- Drives a susceptor lift's carriage from a greased 303 stainless screw at 300 rpm, in short strokes. 300 a year.
- Screw: 9.5 mm, single start, 3.175 mm lead, 29° groove 1.3 mm deep and 1.95 mm wide at the crest.
- Datum: lower face of the carriage's arm on the screw axis, z up. The arm has a 19 mm hole and M2.5 threads at radius 12.7 mm, at 90°, 210° and 330°.
- The stem's axis is 19.7 mm away at 270°. Its leads, from a 7 mm hole, leave under the arm.
- A spring, 18 mm outside and 14.4 mm inside, stands at z 0 in the hole and pushes down with 70 N.
- Above, a second nut must be kept from turning: its two tongues, 4 mm wide, reach down to z 8.7.
- The arm presses down with 150 N. A stall gives 0.95 kN, up or down. Cleanroom air, 60 °C.

A plastic nut on a stainless screw sheds no metal, so I use a PTFE-filled bearing grade of acetal. At 300 a year it is turned, and the flange and the tongues' slot are milled.

The flange sits under the arm, so the 150 N presses it against the arm and spares the screws. Their 2.9 mm holes let the nut centre itself on the lead screw first. The flange is a triangle with cut corners. A round one of the same 15.9 mm radius would come within 3.8 mm of the stem's axis, in the way of the leads; the flat side leaves 9.2 mm.

The 14 mm barrel also centres the spring. At 16 mm long the nut has about four full turns, each with some 30 mm² of contact: (150 + 70) / 120 = 1.8 MPa, and 950 / 120 = 8 MPa in a stall. The thread has 0.15 mm of radial room for the plastic to grow.

The part in CadQuery (millimetres):

```python
"""Lift nut. Its z 0 is the flange's lower face, 4.8 mm below the arm's; SCREW_END and ARM_Z are heights above the lift's foot."""

from math import radians, tan
import cadquery as cq

CLEAR = {2.5: 2.9, 3: 3.4, 4: 4.5, 5: 5.5}
LEAD = 3.175
FLANK = 14.5
SCREW_END = 53
NUT_D, NUT_L, NUT_FLANGE, NUT_R, NUT_SIDE, NUT_CIRCLE = 14, 16, 4.8, 15.9, 10.5, 12.7
TONGUE_W = 4
TONGUE_H = 3
ARM_Z = (97.3, 106)


def thread_turn(radius, z, width, depth):
    """One turn of a 29 degree groove, as wide as given at the radius, and so deep toward the axis (outward, if negative)."""
    out = 0.2 if depth > 0 else -0.2
    mouth, root = width / 2 + 0.2 * tan(radians(FLANK)), width / 2 - abs(depth) * tan(radians(FLANK))
    path = cq.Wire.makeHelix(LEAD, LEAD, radius, center=cq.Vector(0, 0, z))
    return (
        cq.Workplane("XZ")
        .polyline([(radius + out, z - mouth), (radius + out, z + mouth), (radius - depth, z + root), (radius - depth, z - root)])
        .close()
        .sweep(cq.Workplane(obj=path), isFrenet=True)
    )


NUT_Z = ARM_Z[0] - NUT_FLANGE
NUT_BORE, NUT_DEPTH, NUT_MOUTH = 7.2, 1.3, 10.2
NUT_GROOVE_W = 1.9  # at the bore: 0.08 of play, which the spring takes up
NUT_PHASE = (SCREW_END + LEAD / 2 - NUT_Z) % LEAD


def threaded(blank, length, phase):
    groove = thread_turn(NUT_BORE / 2, phase - 2 * LEAD, NUT_GROOVE_W, -NUT_DEPTH)
    nut = blank.cut(cq.Workplane("XY").circle(NUT_BORE / 2).extrude(length))
    for i in range(round(length / LEAD) + 3):
        nut = nut.cut(groove.translate((0, 0, i * LEAD)))
    mouth = cq.Workplane(obj=cq.Solid.makeCone(NUT_MOUTH / 2, 0, NUT_MOUTH / 2))
    return nut.cut(mouth).cut(mouth.rotate((0, 0, 0), (1, 0, 0), 180).translate((0, 0, length)))


triangle = (
    cq.Workplane("XY")
    .polygon(3, 4 * NUT_SIDE)
    .extrude(NUT_FLANGE)
    .rotate((0, 0, 0), (0, 0, 1), 90)
)
screw_holes = (
    cq.Workplane("XY")
    .polarArray(NUT_CIRCLE, 90, 360, 3)
    .circle(CLEAR[2.5] / 2)
    .extrude(NUT_FLANGE)
)
slot = (
    cq.Workplane("XY", origin=(0, 0, NUT_L - TONGUE_H))
    .box(NUT_D, TONGUE_W + 0.1, TONGUE_H, centered=(True, True, False))
)
nut = (
    cq.Workplane("XY")
    .circle(NUT_R)
    .extrude(NUT_FLANGE)
    .intersect(triangle)
    .union(cq.Workplane("XY").circle(NUT_D / 2).extrude(NUT_L))
    .cut(slot)
    .cut(screw_holes)
)

result = threaded(nut, NUT_L, NUT_PHASE)
```
